A toy's light bar has its button cells behind a door in its underside. Only a tool may open it, and the screw must stay with the door. Design the door; 100,000 a year.

Datum: the recess's end wall at the ledge, on its centre line; x along the recess, z = 0 at the outer face, inward positive.

- Recess: x = 0 to 24.95 mm, 8.3 mm wide, far corners rounded to 3.15 mm, bearing faces at z = 2.9 mm.
- Ledge: under the door from x = 0 to 1.6 mm.
- Screw: at x = 21.2 mm, M2, head outside; waist 1.5 x 4.8 mm, then 2.2 mm of thread. Its nut starts at z = 5.0 mm. A clip, 4 mm across and 0.4 mm thick, goes on the waist.
- Cells: 7.9 mm across, axis along x at z = 5.65 mm.
- A child pulls outward with 50 N.

The pull decides the section. Between ledge and screw the door spans 20.4 mm, so 50 N midway gives 255 N·mm. A channel takes it: a 1.6 mm plate, 8 mm wide, with two rails 1 mm wide and 1.3 mm high. With free ends that is 35 MPa on the outer face but 62 on the rails' edges, too much for ABS. The rails also fit under the curve of the cells and cradle them.

The solid pad round the screw bears on the recess and holds that end square, which leaves 39 MPa, to be tested. A 4.5 mm pocket in the pad holds the clip. With 1.6 mm of plate below it, the screw draws back 4.8 - 1.6 - 0.4 = 2.8 mm, and its thread leaves the nut after 2.0.

At the ledge the rails' tops run out in a ramp, so the door can tilt in. It is moulded in a two-part mould.

CAD program (CadQuery, mm):

```python
"""Cell door."""

import cadquery as cq

GAP = 0.2  # small clearance
EDGE = 0.6  # lead-in at the pad's end
LEAD_IN = 0.3
BOX_L = 36
BOX_W = 16.4
FIT = 0.15  # between the mouldings
INNER = 1  # walls inside the bar
CELL_X = -7.3
CELL_Y = -1.6
POCKET_L = 15
POCKET_W = 8.2
POCKET_ENDS = CELL_X - POCKET_L / 2, CELL_X + POCKET_L / 2
DOOR_T, DOOR_RAIL, DOOR_END, DOOR_CORNER, DOOR_SCREW_X = 1.6, 1.3, 10, 3, 6.4
DOOR_START = POCKET_ENDS[0] + FIT
DOOR_W = POCKET_W - GAP
LEDGE_L = 1.6
DOOR_HOLE = 2.2
DOOR_PAD, CLIP_ROOM = 3.6, 4.5  # the door is solid from so far ahead of its screw; the clip's pocket in that pad


def make_cell_door():
    """A channel whose rails cradle the cells; z = 0 on its outer face. x and y start at the light bar's middle, so the brief's datum is at x = -14.8, y = -1.6. One end lies on the base's ledge at its full section; the other is a pad that bears on the base all round the screw"""
    length = DOOR_END - DOOR_START
    door = (
        cq.Workplane("XY", origin=(DOOR_START, CELL_Y, 0))
        .box(length, DOOR_W, DOOR_T + DOOR_RAIL, centered=(False, True, False))
        .edges("|Z")
        .edges(">X")
        .fillet(DOOR_CORNER)
    )
    channel = cq.Workplane("XY", origin=(DOOR_SCREW_X - DOOR_PAD - BOX_L, CELL_Y, DOOR_T)).box(
        BOX_L, DOOR_W - 2 * INNER, DOOR_RAIL, centered=(False, True, False)
    )
    clip_room = cq.Workplane("XY", origin=(DOOR_SCREW_X, CELL_Y, DOOR_T)).circle(CLIP_ROOM / 2).extrude(DOOR_RAIL)
    rail_top = cq.Workplane("XZ", origin=(DOOR_START, 0, DOOR_T + DOOR_RAIL))
    # the rails run out in a ramp, so that the door can tilt on the ledge
    ramp = rail_top.polyline([(0, 0), (0, -LEAD_IN), (LEDGE_L + GAP, 0)]).close().extrude(BOX_W, both=True)
    # a lead-in lets the pad swing into the recess
    lead_in = (
        rail_top.polyline([(length, 0), (length - EDGE, 0), (length, -EDGE)]).close().extrude(BOX_W, both=True)
    )
    screw_hole = cq.Workplane("XY", origin=(DOOR_SCREW_X, CELL_Y, 0)).circle(DOOR_HOLE / 2).extrude(DOOR_T + DOOR_RAIL)
    return door.cut(channel).cut(clip_room).cut(ramp).cut(lead_in).cut(screw_hole)


result = make_cell_door()
```
